Four of these a year go into the steering drives of a robot. The shaft is the middle stage between a motor and the gear that turns a wheel about its vertical axis.

Heights are from the top of the lower plate:

- Lower bearing: 8 mm bore, inner ring 10.6 mm across, from -4 to 1 mm.
- Upper bearing: the same type, from 46 to 51 mm.
- Driven steering gear: 88 teeth, module 1.25, from 1 to 7 mm, its axis 65 mm away.
- Input gear: 37 teeth, 8 mm wide, 10 mm bore, from 36 to 44 mm.

The input gear brings 2.1 N m, with peaks of 4.3 N m and constant reversals at up to 2,100 rpm. The plates are screwed together over the finished shaft.

A 65 mm centre distance at module 1.25 means 104 teeth in all, so this shaft needs 16. A pinion that small is cut into the shaft itself; a separate one on the 12 mm shaft would have only 2.4 mm of wall under its teeth.

At the 10 mm pitch radius, 4.3 N m is 430 N. The teeth run from 1.5 to 8 mm and meet the steering gear over 5.5 mm, which bends them at about 210 MPa. That calls for 42CrMo4, turned, hobbed and hardened, with its fits ground.

Above the teeth the shaft is 12 mm thick and ends in a shoulder at 36 mm. The input gear is pressed down to it on a 10.03 mm seat, passing freely over the 8 mm upper journal.

A 10.4 mm collar under the teeth bears on the lower bearing's inner ring only. The upper shoulder stops 0.3 mm short of its bearing, so the plates cannot squeeze the shaft.

The model, in build123d:

```python
"""Jack shaft, upright along z; the lower plate's top lies at z = 123 (MAIN_TOP)."""

import math
from build123d import *

def polar(r, angle, at=(0, 0)):
    return at[0] + r * math.cos(math.radians(angle)), at[1] + r * math.sin(math.radians(angle))


EDGE = 0.4
MODULE = 1.25  # of the shaft's teeth
DECK = 115
MAIN_T = 8
MOTOR_PLATE_Z = 170
MAIN_TOP = DECK + MAIN_T
JACK_TEETH = (16, 88)
STEER_GEAR_Z = 124
STEER_GEAR_TOP = 130
JACK_GEAR_Z = 159
PRESS = 0.03
JACK_SHAFT_STEPS = [(8, MAIN_TOP - 4, MAIN_TOP + 1), (10.4, MAIN_TOP + 1, STEER_GEAR_Z + 0.5), ((JACK_TEETH[0] + 2) * MODULE, STEER_GEAR_Z + 0.5, STEER_GEAR_TOP + 1), (12, STEER_GEAR_TOP + 1, JACK_GEAR_Z),
                    (10 + PRESS, JACK_GEAR_Z, MOTOR_PLATE_Z - 1.3), (8, MOTOR_PLATE_Z - 1.3, MOTOR_PLATE_Z + 4)], []


def rounded(corners):
    """A polygon of (x, y, corner radius)."""
    points, edges, ends = [Vector(c[0], c[1]) for c in corners], [], []
    for k, corner in enumerate(corners):
        p, r = points[k], corner[2] if len(corner) > 2 else 0
        a, b = (points[k - 1] - p).normalized(), (points[(k + 1) % len(points)] - p).normalized()
        half = math.radians(a.get_angle(b)) / 2
        ends.append((p + a * (r / math.tan(half)), p + (a + b).normalized() * (r / math.sin(half) - r), p + b * (r / math.tan(half))) if r else (p, p, p))
    for (start, middle, end), following in zip(ends, ends[1:] + ends[:1]):
        if (start - end).length > 1e-6:
            edges.append(Edge.make_three_point_arc(start, middle, end))
        if (end - following[0]).length > 1e-6:
            edges.append(Edge.make_line(end, following[0]))
    return Face(Wire(edges))


def disc(d, at=(0, 0)):
    return Face(Wire.make_circle(d / 2, Plane(origin=at)))


def flank_angle(teeth, module, r, backlash):
    """Half the angle that a 20 degree involute tooth takes at radius r."""
    involute, base = (lambda a: math.tan(a) - a), teeth * module / 2 * math.cos(math.radians(20))
    return math.degrees((math.pi / 2 - backlash / module) / teeth + involute(math.radians(20)) - involute(math.acos(base / max(r, base))))


def gear(teeth, module=MODULE, backlash=0.1):
    """A spur gear's outline, with a tooth on +x."""
    tip, root = (teeth / 2 + 1) * module, (teeth / 2 - 1.25) * module
    start = max(root, teeth * module / 2 * math.cos(math.radians(20)))
    flank, edges = [(r, flank_angle(teeth, module, r, backlash)) for r in (start, 0.55 * start + 0.45 * tip, tip)], []
    for k in range(teeth):
        a, step, foot = 360 * k / teeth, 360 / teeth, flank[0][1]
        rise, fall = [polar(r, a - h) for r, h in flank], [polar(r, a + h) for r, h in flank[::-1]]
        edges += [Edge.make_three_point_arc(*rise), Edge.make_line(rise[2], fall[0]), Edge.make_three_point_arc(*fall), Edge.make_line(polar(root, a + foot), polar(root, a + step - foot))]
        if start > root:
            edges += [Edge.make_line(polar(root, a - foot), rise[0]), Edge.make_line(fall[2], polar(root, a + foot))]
    return Face(Wire(edges))


def slab(faces, z0, z1, mode=Mode.ADD, on=Plane.XY):
    """Extrudes a sketch from z0 to z1."""
    faces = faces if isinstance(faces, list) else [faces]
    extrude([on.offset(z0) * face for face in faces], amount=z1 - z0, dir=on.z_dir, mode=mode)


def pocket(faces, z0, z1, on=Plane.XY):
    slab(faces, z0, z1, Mode.SUBTRACT, on)


def spin(profile, mode=Mode.ADD, on=Plane.XY, arc=360):
    """Revolves a profile of (r, z) or (r, z, corner radius)."""
    section = Plane(on.origin, x_dir=on.x_dir, z_dir=-on.y_dir)
    revolve(section * rounded(profile), Axis(on.origin, on.z_dir), arc, mode=mode)


def contour(steps, way=1):
    """A stepped outside (way 1) or bore (way -1) as (r, z), with a lead-in on each edge that stands out."""
    points = []
    for k, (d, z0, z1) in enumerate(steps):
        rises = [way * (d - steps[j][0]) / 2 if 0 <= j < len(steps) else 1 for j in (k - 1, k + 1)]
        c0, c1 = [EDGE if rise > EDGE + 0.05 and z1 - z0 > 1.5 else 0 for rise in rises]
        points += [(d / 2 - way * c0, z0), (d / 2, z0 + c0), (d / 2, z1 - c1), (d / 2 - way * c1, z1)]
    return [p for k, p in enumerate(points) if not k or p != points[k - 1]]


def turned(steps):
    outside, bore = steps
    z0, z1 = outside[0][1], outside[-1][2]
    spin([(0, z0), *contour(outside), (0, z1)])
    if bore:
        spin([(0, bore[0][1]), *(contour(bore, -1) if bore[0][1] == z0 else [(bore[0][0] / 2, z) for z in bore[0][1:]]), (0, z1)], Mode.SUBTRACT)


def hobbed(teeth, z0, z1, module=MODULE):
    """Cuts the gaps of a spur gear."""
    pocket(Face(disc((teeth + 4) * module).outer_wire(), [gear(teeth, module).outer_wire()]), z0, z1)


def toothed_step(steps):
    """The widest step of a gear's blank."""
    return max(steps[0])[1:]


with BuildPart() as shaft:
    turned(JACK_SHAFT_STEPS)
    hobbed(JACK_TEETH[0], *toothed_step(JACK_SHAFT_STEPS))

result = shaft.part
```
